Cables rise to the cart's electrical panel with nothing to hold them. Give them a support across the tower. Seen from the rear, with x from the centre, seven bundles rise at x -197, -174, -62, 59, 100, 140 and 178. Another crosses on the far side of their plane near x -38, and one turns forward beneath at x -154. The largest measures 13 x 7 mm; all are held by 3.6 mm cable ties.

Two frame tubes, 30 mm square, start 69.5 mm behind the bundles. They are 437 mm apart inside, with their centres 228.5 mm above the floor. The tower's back wall stands on the tubes' front ends, so it comes down to 243.5 mm. The panel's hatch starts at 258 mm and must stay clear. Allow a 100 N tug, up or down, on any rising bundle. 150 a year.

I fold one sheet into a cross rail with a leg at each end. The legs run back under the tower's wall and lie between the frame tubes, where two blind rivets hold each one; only the tubes' inner faces have to be reached.

The face is 36 mm high, from 216 to 252 mm, so it stays below the hatch. The legs are 20 mm high and end at 238.5 mm, under the wall. A 20 mm lip along the lower edge points forward; it stiffens the face and carries the bundle that turns beneath. Nine pairs of 2.5 x 5 mm slots take the ties.

A 100 N tug at the outermost tie puts about 95 N on one leg, 85 mm from its first rivet: 81 MPa in 1.5 mm sheet. Aluminium 5052-H32 stands that, folds well and needs no coat.

The model, in CadQuery:

```python
"""Harness rail. Its face is z = 0 and y is the height above the floor; its legs lie between the deck rails."""

import cadquery as cq

WIDTH = 500
DECK = 245
SHEET, BEND = 1.5, 1.5  # body sheet and its inside bend radius
SIDE = WIDTH / 2
TUBE = 30
RAIL_X = SIDE - SHEET - TUBE / 2
SPAN = 2 * RAIL_X - TUBE
RAIL_Z = DECK - SHEET - TUBE / 2
RIVET_HOLE = 4.1
HARNESS_FROM = 216
HARNESS_TO = 252
HARNESS_LIP = (396, 20)
HARNESS_LEG, HARNESS_RIVETS = (124, 20), (85, 115)
TIE_ROOM = (13, 7)
TIE_SLOT = (2.5, 5)
TIE_Z, RAIL_TIES = 230, {"stops": -197, "minus": -174, "brakes": -62, "left": 59, "trunks": 100, "reader": 140, "right": 178}
BACK_TIE = (-38, 239)
LIP_TIE = (-154, -14)


def pair(apart, x=0, y=0):
    return [(x - apart / 2, y), (x + apart / 2, y)]


t, a, low, (reach, leg) = SHEET, SPAN / 2, HARNESS_FROM, HARNESS_LEG
apart = TIE_ROOM[0] + TIE_SLOT[0]

# the strip with its two legs
legs = (
    cq.Workplane("XZ", origin=(0, RAIL_Z, 0))
    .polyline([(-a, reach), (-a, -t), (a, -t), (a, reach), (a - t, reach), (a - t, 0), (t - a, 0), (t - a, reach)])
    .close()
    .extrude(leg / 2, both=True)
    .edges("|Y").edges(cq.selectors.BoxSelector((-a - 1, 0, -t / 2), (a + 1, DECK, t / 2)))
    .fillet(BEND)
    .edges("|Y").edges("<Z")
    .fillet(BEND + t)
)

# the face with its lip
lip = (
    cq.Workplane("YZ")
    .polyline([(low, -HARNESS_LIP[1]), (low, 0), (HARNESS_TO, 0), (HARNESS_TO, -t), (low + t, -t), (low + t, -HARNESS_LIP[1])])
    .close()
    .extrude(HARNESS_LIP[0] / 2, both=True)
    .edges(cq.selectors.NearestToPointSelector((0, low + t, -t)))
    .fillet(BEND)
    .edges(cq.selectors.NearestToPointSelector((0, low, 0)))
    .fillet(BEND + t)
)

rivets = (
    cq.Workplane("YZ")
    .pushPoints([(RAIL_Z, along) for along in HARNESS_RIVETS])
    .circle(RIVET_HOLE / 2)
    .extrude(SPAN, both=True)
)

# slots for the cable ties: along the rail, on its back and in the lip
rail_ties = (
    cq.Workplane("XY")
    .pushPoints([point for x in RAIL_TIES.values() for point in pair(apart, x, TIE_Z)])
    .rect(*TIE_SLOT)
    .extrude(2 * SHEET, both=True)
)
back_tie = (
    cq.Workplane("XY", origin=(*BACK_TIE, 0))
    .pushPoints([(0, -apart / 2), (0, apart / 2)])
    .rect(TIE_SLOT[1], TIE_SLOT[0])
    .extrude(2 * SHEET, both=True)
)
lip_tie = (
    cq.Workplane("XZ", origin=(0, HARNESS_FROM, 0))
    .pushPoints(pair(apart, *LIP_TIE))
    .rect(*TIE_SLOT)
    .extrude(2 * SHEET, both=True)
)

result = legs.union(lip).cut(rivets).cut(rail_ties).cut(back_tie).cut(lip_tie)
```
